This part is the turning shell of a hub motor, with the tyre outside and the magnets inside. Axial positions run outboard from the tyre's middle.

- Tyre: bore 152 mm, from -17.5 to 20, glued.
- Magnet ring: 136 mm outside, from -11 to 11, glued. The air gap within it is only 0.5 mm.
- Outer bearing: 40 x 12 mm, from 16 to 28. Its outer ring turns under the load. The fixed axle ends at 27.5.
- Inboard cover: 136 mm spigot, flange face at -17.5, six M4 screws on a 144 mm circle that reach 8.5 mm in. A 132 x 2 mm O-ring round the spigot, at -14.9, seals against the rim's bore.
- Hub cap: pushed over a 47 x 2 mm O-ring at 27; its collar has a 50.2 mm bore.

The wheel carries 164 N, with 115 N sideways at the road in tight turns, and 18 N m of torque. Water must stay out. Six per robot, 600 a year.

The 0.5 mm air gap rules the design: magnets and bearing must run true to each other. I put both seats in one piece and open both towards the inboard side, so a lathe can cut them in one clamping. The material is aluminium 6061-T6, turned from a sawn slug and anodised.

The drum is 8 mm thick between tyre and magnets, enough for M4 threads 11 mm deep with 2 mm of metal on each side. Only at the mouth is the inner side thinner, down to 1 mm, where a bevel 2 mm long leads the cover's O-ring into the bore. A step at 11 mm stops the magnet ring. Behind it a 4 mm web leads to the hub.

The bearing's outer ring turns under load and would creep in a loose seat, so its bore is 0.02 mm under size. The 50 mm boss ends in a closed wall 2.5 mm thick, so no seal is needed on this side. A groove round the boss holds the hub cap's O-ring and leaves 3.5 mm of metal over the bearing.

The model, in build123d:

```python
"""Rim."""

import math
from build123d import *

Z = Vector(0, 0, 1)
PILOT = {3: 2.5, 4: 3.3, 5: 4.2, 6: 5, 8: 6.8}
PITCH = {3: 0.5, 4: 0.7, 5: 0.8, 6: 1, 8: 1.25}
PRESS = 0.02  # seats for pins and bearings are this much under size
RIM_D = 152
RING_D = 136
BEARING_D = 40
BEARING_W = 12
RIM_IN, WEB_IN, WEB_OUT, BOSS_OUT, BOSS_D = -17.5, 16, 20, 31, 50
O_GROOVE_W = 2.6
STACK = 20
COVER_SCREWS = [(72 * math.cos(k * math.pi / 3), 72 * math.sin(k * math.pi / 3)) for k in range(6)]
CAP_RING_D, CAP_RING_Z = 47, 27  # the O-ring that the hub cap is pushed over


def about(middle, size):
    return middle - size / 2, middle + size / 2


def rod(point, way, d, length):
    return Solid.make_cylinder(d / 2, length, Plane(Vector(point), z_dir=way))


def holes(points, way, d, depth):
    """Holes in the part that is being built."""
    add([rod(p, way, d, depth) for p in points], mode=Mode.SUBTRACT)


def tapped(points, way, size, depth):
    """Blind tapped holes, drilled three pitches deeper."""
    holes(points, way, size, depth)
    holes(points, way, PILOT[size], depth + 3 * PITCH[size])


def on_z(points, z):
    return [(x, y, z) for x, y in points]


def lathe_section(points):
    """Half a section from (diameter, z); a third value is the radius of an arc to that point."""
    with BuildSketch(Plane.XZ) as section:
        with BuildLine():
            for a, b in zip(points, [*points[1:], points[0]]):
                RadiusArc((a[0] / 2, a[1]), (b[0] / 2, b[1]), b[2]) if len(b) > 2 else Line((a[0] / 2, a[1]), (b[0] / 2, b[1]))
        make_face()
    return section.sketch


def turned(points):
    with BuildPart() as piece:
        revolve(lathe_section(points), Axis.Z)
    return piece.part


BEARING_OUT = WEB_IN + BEARING_W
RIM_BORES = [(RING_D + 2, RIM_IN), (RING_D, RIM_IN + 2), (RING_D, STACK / 2 + 1), (RING_D - 5, STACK / 2 + 1), (RING_D - 5, WEB_IN), (BEARING_D + 1, WEB_IN),
             (BEARING_D - PRESS, WEB_IN + 0.5), (BEARING_D - PRESS, BEARING_OUT), (34, BEARING_OUT), (34, BEARING_OUT + 0.5)]
RIM_BACK = [(BOSS_D - 2, BOSS_OUT), (BOSS_D, BOSS_OUT - 1), (BOSS_D, WEB_OUT), (RIM_D - 2, WEB_OUT), (RIM_D, WEB_OUT - 1)]


def sleeve(bore, outside, z0, z1):
    return turned([(bore, z0), (outside, z0), (outside, z1), (bore, z1)])


with BuildPart() as rim:
    revolve(lathe_section([*RIM_BORES, (0, RIM_BORES[-1][1]), (0, BOSS_OUT), *RIM_BACK, (RIM_D, RIM_IN)]), Axis.Z)
    tapped(on_z(COVER_SCREWS, RIM_IN), Z, 4, 11)
    add(sleeve(CAP_RING_D, BOSS_D + 2, *about(CAP_RING_Z, O_GROOVE_W)), mode=Mode.SUBTRACT)

result = rim.part
```
